When bar up to 24 mm is bent, its tail must be held close to the centre tool, nearer than the machine's fixed pins can stand. Those pins have 38 mm posts, 60 mm apart in a row 237 mm from the spindle's axis; they stand at 56, 116 and 176 mm from the line through that axis along which the bar is fed. At its foot each post has a root radius that stands out 0.9 mm and runs up 2.1 mm. The bar's far face lies 18 to 72 mm from the same line, depending on the mandrel, and must be stopped roughly 90 mm from the axis. Design an adjustable stop that is carried by two neighbouring pins and lies level with the underside of the bar. The bar pushes with up to 19 kN and slides as it bends. It is used outdoors and set by hand; 600 a year.

I use an arm that swings on one pin and is set by an M16 screw bearing on the next. The nose centre lies 145 mm toward the spindle and 60 mm back from the pivot. On the 116 mm pin its 12 mm radius then touches at 44 mm, near the middle of the range, and about 11° of swing each way covers the rest.

The arm is flat, so it is cut from 25 mm C45 plate, just thicker than the largest bar. The bore is 38.5 mm in a hub of 35 mm radius, countersunk on both faces to clear the root radius of the pin.

At 19 kN the screw sees about 19 × 154 / 60 = 49 kN. The lug that holds it is 45 mm wide. Bending where it meets the arm is 49,000 × 41 / 8,440 = 240 MPa, which C45 bears but which should be tested. The nose is induction-hardened against the sliding bar.

The model, in build123d:

```python
"""Backstop. Holds bar to 24 close to the centre tool. It swings on one of the machine's fixed pins, and its screw bears on the next.
The origin is on the axis of the pin it swings on, at the arm's underside; -X points toward the spindle, -Y toward the bar"""

from math import acos, atan2, cos, degrees, dist, radians, sin
from build123d import *

def polar(radius, angle, about=(0, 0)):
    """The point at a radius and angle from another."""
    return (about[0] + radius * cos(radians(angle)), about[1] + radius * sin(radians(angle)))


def heading(start, end):
    """The angle at which one point lies from another."""
    return degrees(atan2(end[1] - start[1], end[0] - start[0]))


BAR_SOCKETS = [side * y for side in (-1, 1) for y in (56, 116, 176)]
POST_D = 38
SLEEVE_EDGE = 2
TOOL_BORE = POST_D + 0.5
BACKSTOP_T, BACKSTOP_HUB_R, BACKSTOP_NOSE, BACKSTOP_NOSE_R, BACKSTOP_BLEND = 25, 35, (-145, -60), 12, 5
BACKSTOP_LUG_X, BACKSTOP_LUG_W, BACKSTOP_LUG_SPAN = -81, 45, (-20, 76)  # its outer face, width, and ends
BACKSTOP_SCREW_Y, BACKSTOP_SCREW = BAR_SOCKETS[-1] - BAR_SOCKETS[-2], (16, 90)


def wrapped(circles, grow=0, z=0):
    """The outline stretched round circles (centre, radius), taken anticlockwise."""
    pairs = list(zip(circles, [*circles[1:], circles[0]]))
    ways = [heading(a, b) - degrees(acos((ra - rb) / dist(a, b))) for (a, ra), (b, rb) in pairs]
    with BuildSketch(Plane.XY.offset(z)) as outline:
        with BuildLine():
            for k, ((a, ra), (b, rb)) in enumerate(pairs):
                CenterArc(a, ra + grow, ways[k - 1], (ways[k] - ways[k - 1]) % 360)
                Line(polar(ra + grow, ways[k], a), polar(rb + grow, ways[k], b))
        make_face()
    return outline.sketch


def kinks(outline):
    """The corners of a sketch, without the points at which its edges run smoothly on."""
    def ways(vertex):
        return [edge % end for edge in outline.edges() for end in (0, 1) if (edge @ end - vertex.center()).length < 0.001]

    return [vertex for vertex in outline.vertices() if Vector.cross(*ways(vertex)).length > 0.01]


def facing(way, x, y, z):
    """With the piece's Z along a level way and its Y up."""
    return Plane((x, y, z), x_dir=(-way[1], way[0], 0), z_dir=way).location


def hanging(point, z):
    """Upside down at a point of the plan."""
    return Location((*point, z), (180, 0, 0))


LEFT = (-1, 0, 0)

low, high = BACKSTOP_LUG_SPAN
with BuildPart() as arm:
    with BuildSketch() as outline:
        add(wrapped([((0, 0), BACKSTOP_HUB_R), (BACKSTOP_NOSE, BACKSTOP_NOSE_R)]))
        with Locations((BACKSTOP_LUG_X, low)):
            Rectangle(BACKSTOP_LUG_W, high - low, align=Align.MIN)
        fillet(kinks(outline), BACKSTOP_BLEND)
    extrude(amount=BACKSTOP_T)
    with Locations((0, 0, BACKSTOP_T), hanging((0, 0), 0)):
        CounterSinkHole(TOOL_BORE / 2, TOOL_BORE / 2 + SLEEVE_EDGE, counter_sink_angle=90)
    with Locations(facing(LEFT, BACKSTOP_LUG_X, BACKSTOP_SCREW_Y, BACKSTOP_T / 2)):
        Hole(BACKSTOP_SCREW[0] / 2)

result = arm.part
```
